The motor drivers on a robot's main board shed about 5 W, and the board sits in a closed space. An aluminium plate of the same outline lies beneath it to spread the heat. Design what goes between the two.

The board measures 180 by 59 mm with 3 mm corner radii. From its centre, the screws are at (±51, -9.5) and (±51, 23.5). They are 2.2 mm thread-forming screws into plastic, so the clamping force is small. The board's underside has no parts, but bare vias at up to 16.8 V, and it may bow by a few tenths of a millimetre.

The gap is yours to set, but height is scarce: keep it under 1 mm. Volume: 200,000 a year.

The layer has to insulate and conduct at once, and to fill a bow under light screws. Soft silicone sheet does all three; a hard film would leave air where the board bows, and grease would not keep the vias off the aluminium.

I choose 0.5 mm. That can follow a small bow and costs little height. At 1.5 W/m K, a common grade, the resistance is 0.0005/(1.5 × 0.0106) = 0.03 K/W, so 5 W spread over the board loses only 0.2 K. Even if the heat passes through a twentieth of the area, the loss is about 3 K.

The pad covers the board's whole outline, so no via can reach the plate. Its four holes are 3.2 mm wide, so the screws pass without catching and dragging the soft sheet.

Outline and holes are cut in one stroke of a steel-rule die.

The model, in build123d:

```python
"""Thermal pad. The board's centre lies at x = 0, y = 12.5."""

from build123d import *

DRAFT = 0.5
CLEAR = 3.2
board_box = (-90, 90, -17, 42)
board_holes = [(s * 51, y) for y in (3, 36) for s in (-1, 1)]
thermal_t = 0.5


def rect(x0, x1, y0, y1, r=0):
    with BuildSketch() as s:
        with Locations(((x0 + x1) / 2, (y0 + y1) / 2)):
            RectangleRounded(abs(x1 - x0), abs(y1 - y0), r) if r else Rectangle(abs(x1 - x0), abs(y1 - y0))
    return s.sketch


def circle(x, y, d):
    with BuildSketch() as s:
        with Locations((x, y)):
            Circle(d / 2)
    return s.sketch


def pad(sketch, z0, z1, draft=DRAFT):
    """The sketch, full size at z0, extruded to z1 and narrowing by the draft."""
    face = Pos(0, 0, z0) * sketch.faces()[0]
    with BuildPart() as p:
        extrude(face if face.normal_at().Z * (z1 - z0) > 0 else -face, amount=abs(z1 - z0), taper=draft)
    return p.part


def plate(sketch, z0, z1):
    return pad(sketch, z0, z1, 0)


def box(x0, x1, y0, y1, z0, z1, r=0):
    return plate(rect(x0, x1, y0, y1, r), z0, z1)


def rod(x, y, d, z0, z1):
    return plate(circle(x, y, d), z0, z1)


def join(*solids):
    add(list(solids))


def cut(*solids):
    add(list(solids), mode=Mode.SUBTRACT)


thickness = thermal_t

with BuildPart() as p:
    join(box(*board_box, 0, thickness, 3))
    cut(*(rod(x, y, CLEAR, -1, 3) for x, y in board_holes))

result = p.part
```
